On a heater's rail clip, this sliding part snaps behind the lower lip of a 35 mm rail, 1 mm thick, and holds it without rattle. Taking the point where it stops the lip as y = 0, with the clip's fixed hooks 34.9 mm above it at rest, it slides in a tunnel 16.4 mm wide and 1.7 mm high under a bar from y = 0 to 7.4, and the clip leaves room up to y = 27.7 above the bar and 24.8 mm of width below it; the rail's seat is 3.7 mm above the part's underside. A spring 4.5 mm outside, 2.9 mm inside and 17 mm long pushes up from the bar with 24 to 37 N; a screwdriver must draw the part back 2.3 mm without it coming out, in damp air, and 20,000 are needed a year.

A flat slide with two hooked sides can be stamped from one strip. Stainless 304, 1.5 mm thick, stands the damp and fits the 1.7 mm tunnel.

The head is a channel 24 mm wide, and its two sides form the noses. Each is 1.5 mm long and overlaps the lip by about 0.9 mm. The gap under it starts at 0.9 mm and opens at 10°, so the spring wedges the 1 mm lip tight. The outer faces slope at 25°, so pressing the heater onto the rail pushes the catch back by itself.

The shank is 16 mm wide and 27.4 mm long. A 7 mm window in it holds the spring on two 2.3 mm spigots, so the spring stands only 1.5 mm above and below the sheet.

Two pegs are pushed up 0.7 mm after the catch is in the clip. Their edges lie at y = 9.7, so they meet the bar after 2.3 mm and keep the catch in. A 7 x 2 mm slot in the head takes the screwdriver.

CAD program (CadQuery, mm):

```python
"""Clip catch. A flat shank and a channel-shaped head, whose two noses wedge behind the rail's lower lip; the throat lies at y = 0."""

from math import radians, tan
import cadquery as cq

HOOK_Y = -4.5
CATCH_RECESS = 34.9
CATCH_Y = HOOK_Y - CATCH_RECESS
CLIP_END = -46
CLIP_T = 5.8
NOSE_SLOT = 0.9
NOSE_WEDGE = 10
CATCH_W, CATCH_T, CATCH_Z, CATCH_H, CATCH_R, CATCH_REACH, LEAD_IN = 24, 1.5, 2.1, 9.1, 0.3, 1.5, 25
CATCH_L, SHANK_W, SHANK_L, CATCH_TRAVEL = CATCH_Y - CLIP_END, 16, 27.4, 2.3
BAR_L = 7.4
WINDOW_W, SPIGOT_W, SPIGOT_LS, PULL_W, PULL_T, PEG_D, PEG_H = 7, 2.3, (4.5, 2), 7, 2, 2.4, 0.7
SPRING_L = 17


def nose_outline():
    """From the catch's throat along the wedge to the tip, up the lead-in and back: (y, height over the shank's underside)."""
    throat = CLIP_T + NOSE_SLOT - CATCH_Z
    tip = throat + CATCH_REACH * tan(radians(NOSE_WEDGE))
    return [(0, throat), (CATCH_REACH, tip), (CATCH_REACH - (CATCH_H - tip) * tan(radians(LEAD_IN)), CATCH_H), (-CATCH_L, CATCH_H)]


def window_outline():
    """The spring's window in the shank, with a spigot at each end."""
    low, high = BAR_L - 0.3, BAR_L + SPRING_L
    side = [(SPIGOT_W / 2, low + SPIGOT_LS[0]), (SPIGOT_W / 2, low), (WINDOW_W / 2, low),
            (WINDOW_W / 2, high), (SPIGOT_W / 2, high), (SPIGOT_W / 2, high - SPIGOT_LS[1])]
    return side + [(-x, y) for x, y in reversed(side)]


staked = True

channel = (
    cq.Workplane("XY")
    .box(CATCH_W, 2 * CATCH_L, 2 * CATCH_H, centered=(True, True, False))
    .edges("|Y").fillet(2 * CATCH_T)
)
inside = (
    cq.Workplane("XY", origin=(0, 0, CATCH_T))
    .box(CATCH_W - 2 * CATCH_T, 2 * CATCH_L, 2 * CATCH_H - 2 * CATCH_T, centered=(True, True, False))
    .edges("|Y").fillet(CATCH_T)
)
side = (
    cq.Workplane("YZ")
    .polyline([(-CATCH_L, 0), (0, 0), *nose_outline()]).close()
    .extrude(CATCH_W, both=True)
    .edges("|X").filter(lambda e: e.Center().z > CATCH_T).fillet(CATCH_R)
)
head = channel.cut(inside).intersect(side)

window = (
    cq.Workplane("XY")
    .polyline(window_outline()).close()
    .extrude(CATCH_T)
    .edges("|Z").fillet(CATCH_R)
)
shank = (
    cq.Workplane("XY")
    .box(SHANK_W, SHANK_L, CATCH_T, centered=(True, False, False))
    .edges("|Z and >Y").fillet(CATCH_R)
    .cut(window)
)

# A screwdriver in this slot draws the catch back
pull = cq.Workplane("XY").center(0, -CATCH_L / 2).slot2D(PULL_W, PULL_T).extrude(CATCH_T)

catch = head.union(shank).cut(pull)

if staked:
    # Two pegs, pushed up after fitting, end the travel at the bar and keep the catch in the clip
    pegs = (
        cq.Workplane("XY")
        .center(0, BAR_L + CATCH_TRAVEL + PEG_D / 2)
        .pushPoints([(-(SHANK_W + WINDOW_W) / 4, 0), ((SHANK_W + WINDOW_W) / 4, 0)])
    )
    catch = catch.union(pegs.circle(PEG_D / 2).extrude(CATCH_T + PEG_H))
    catch = catch.cut(pegs.circle(PEG_D / 2).extrude(PEG_H))

result = catch
```
